Two inductive switches tell a robot whether its crank-driven deck is fully down or fully up. They need a target on the lift shaft. Angles are counter-clockwise from the key, seen from the shaft's end with the deck down.

- Shaft 25 mm, with a key 8 mm wide standing 3 mm proud.
- The shaft turns +180 degrees to raise the deck, 37.5 mm crank throw.
- Switches: 8 mm across, 54 mm from the axis, at -30 degrees (down) and -90 degrees (up). They sense steel within 2 mm.
- Their faces lie 5.96 mm inboard of the crank's inner face; the target goes against that face. A spacer on the shaft, 38.1 mm across, fills the room from the bearing to the target and holds it there.
- A 12 mm stud sticks 6 mm out of that face at 180 degrees, 37.5 mm from the axis.
- A cover lies 64 mm above the axis.
- Each switch may close only within 1 mm of its end of the stroke.
- 400 a year.

One sector can serve both switches: its trailing edge covers the "down" switch when the deck is down, its leading edge the other after half a turn. Each edge should reach 6 degrees past its switch's centre, 5.7 mm at that radius, so the 8 mm face is fully covered. That puts the edges at -36 and +96 degrees, a sector of 132. An edge first reaches its switch's face 10 degrees from dead centre, where the deck is only 37.5 x (1 - cos 10°) = 0.6 mm from its end.

The sector's radius is 59 mm, just beyond the switches and 5 short of the cover. Elsewhere the flag is a 48 mm disc, which stays clear of the stud.

It is laser-cut from 4.76 mm S235, leaving a 1.2 mm sensing gap, and zinced. Bore and keyway are cut in the same pass, with 0.3 mm of play, since it carries no load.

CAD program (FreeCAD, mm):

```python
"""Switch flag. Its trailing edge covers one switch with the deck down, its leading edge the other with the deck up."""

import FreeCAD as App
import Part
from FreeCAD import Vector

STOUT = 4.76
SHAFT_D = 25
KEYS = {14: (5, 5, 3, 2.3), 19: (6, 6, 3.5, 2.8), 20: (6, 6, 3.5, 2.8), 25: (8, 7, 4, 3.3)}  # DIN 6885: width, height, depth in shaft and hub
CRANK_R = 24
FLAG_R = 59
FLAG_FROM = 54
FLAG_TURN = 132

width, _, _, depth = KEYS[SHAFT_D]
flag = Part.makeCylinder(FLAG_R, STOUT, Vector(0, 0, 0), Vector(0, 0, 1), FLAG_TURN)
flag.rotate(Vector(0, 0, 0), Vector(0, 0, 1), FLAG_FROM - 90)
flag = flag.fuse(Part.makeCylinder(CRANK_R, STOUT)).removeSplitter()

bore = Part.makeCylinder((SHAFT_D + 0.3) / 2, STOUT)
keyway = Part.makeBox(SHAFT_D / 2 + depth + 0.1, width + 0.3, STOUT, Vector(0, -width / 2 - 0.15, 0))
flag = flag.cut(bore).cut(keyway).removeSplitter()

result = flag
Part.show(result)
```
